- Turns the tilt of a rover's suspension into push and pull on a rod inside the body.
- Datum: the shaft's axis at the bearing's inner face; y into the body, z up.
- Shaft: 10 mm across, ends at y = 8, with a horizontal 3 mm cross hole at y = 4.25.
- Bearing: only its inner ring, 12.9 mm across, may be touched. Leave 0.2 mm of play.
- Rod: a ball eye centred at y = 11, z = 32. With its washer it needs a face at y = 7.5 and an M3 thread.
- A fixed plate lies from z = 13.6 to 19.95. Its slot spans y = 0.25 to 8.25 and 10.5 mm to each side of the axis. The crank must meet the slot's ends at ±15°.
- Load: 203 N at the ball, either way.
- Inside the body, dusty. Four a year.

203 N at 32 mm makes 6.5 N m, which must pass into the shaft without slip. A 3 mm spring pin right through hub and shaft does it, with 650 N on each side of the shaft.

The slot sets the arm's width. At 15° its edge reaches the slot's end when the arm is 10 mm wide, so the arm is its own stop. A thickness of 6.5 mm leaves 0.75 mm on each side in the slot. Where the arm meets the hub, 203 × 22.5 / 108 = 42 MPa, so 6061 is ample.

The hub is 19 mm across, 4.5 mm of wall round the bore. A boss 0.8 mm high and 12.8 mm across faces the bearing and touches nothing but its inner ring. The outline is milled from plate with 6.5 mm radii between hub and arm, and the M3 thread goes right through.

The model, in build123d:

```python
"""Crank. The origin is on the shaft's axis at the face for the rod; y runs toward the bearing, z up. The brief's y is 7.5 minus this y."""

import math
from collections import namedtuple
from functools import cache
from build123d import *

X = Vector(1, 0, 0)
Y = Vector(0, 1, 0)
LEAD_IN = 0.3  # chamfer at both ends of the bore and at the mouths of the pin hole and the tapped hole
ROOT_R = 6.5
PITCH = {2: 0.4, 3: 0.5, 4: 0.7, 5: 0.8, 6: 1}
CLEAR = {2: 2.4, 3: 3.4, 4: 4.5, 5: 5.5}
SHAFT_D = 10
SHAFT_COLLAR_D = 12.5
CROSS_PIN_D = 3
CRANK_R = 32
CRANK_W = 10
CRANK_T = 6.5
CRANK_BOSS = 0.8
CRANK_HUB_R = 9.5
Bore = namedtuple("Bore", "at along d depth kind blind", defaults=("drill", False))


def around(diameter, count, start=0):
    """Points on a pitch circle."""
    turns = [math.radians(start + 360 * k / count) for k in range(count)]
    return [(diameter / 2 * math.cos(t), diameter / 2 * math.sin(t)) for t in turns]


CRANK_HOLES = [Bore((0, CRANK_T + CRANK_BOSS, 0), -Y, SHAFT_D, CRANK_T + CRANK_BOSS, "ream"), Bore((0, CRANK_T, CRANK_R), -Y, 3, CRANK_T, "tap"), Bore((CRANK_HUB_R, CRANK_T / 2, 0), -X, CROSS_PIN_D, 2 * CRANK_HUB_R, "pin")]


def half_section(*points):
    """The sketch of a turned piece, from (radius, z) points."""
    with BuildSketch(Plane.XZ) as section:
        with BuildLine():
            Polyline(*points, close=True)
        make_face()
    return section.sketch


def side_view(y):
    """The plane across y on which x and z are drawn."""
    return Plane.XZ.offset(-y)


def inside_corners(sketch):
    """The corners of an outline that a cutter leaves round."""
    face = sketch.faces()[0]
    metal = lambda v: sum(face.is_inside((v.X + x, v.Y + y, 0)) for x, y in around(0.2, 24, 7))
    return [v for v in face.outer_wire().vertices() if metal(v) > 13]


def cut_holes(holes):
    """Cuts drilled holes, with their chamfers and points, from the piece that is being built."""
    for hole in holes:
        r, deep = hole.d / 2, hole.depth
        mouth = [(r, 0)] if hole.kind == "drill" else [(r + LEAD_IN, 0), (r, LEAD_IN)]
        end = [(r, deep - LEAD_IN), (r + LEAD_IN, deep), (0, deep)] if hole.kind == "ream" else [(r, deep), (0, deep)]
        if hole.kind == "sunk":  # ISO 10642 head
            head, r = 1.12 * hole.d, CLEAR[hole.d] / 2
            mouth, end = [(head, 0), (r, head - r)], [(r, deep), (0, deep)]
        if hole.blind:
            core, drilled = r - PITCH[hole.d] / 2, deep + 3 * PITCH[hole.d]
            end = [(r, deep), (core, deep), (core, drilled), (0, drilled + 0.6 * core)]
        cutter = Solid.revolve(half_section((0, 0), *mouth, *end).face(), 360, Axis.Z)
        add(Plane(hole.at, z_dir=hole.along) * cutter, mode=Mode.SUBTRACT)


@cache
def make_crank():
    with BuildPart() as crank:
        with BuildSketch(side_view(0)) as arm:
            with Locations((0, CRANK_R / 2)):
                SlotCenterToCenter(CRANK_R, CRANK_W, rotation=90)
            Circle(CRANK_HUB_R)
            fillet(inside_corners(arm), ROOT_R)
        extrude(amount=CRANK_T, dir=Y)
        with BuildSketch(side_view(CRANK_T)):  # bears on the inner ring only
            Circle(SHAFT_COLLAR_D / 2 + 0.15)
        extrude(amount=CRANK_BOSS, dir=Y)
        cut_holes(CRANK_HOLES)
    return crank.part


result = make_crank()
```
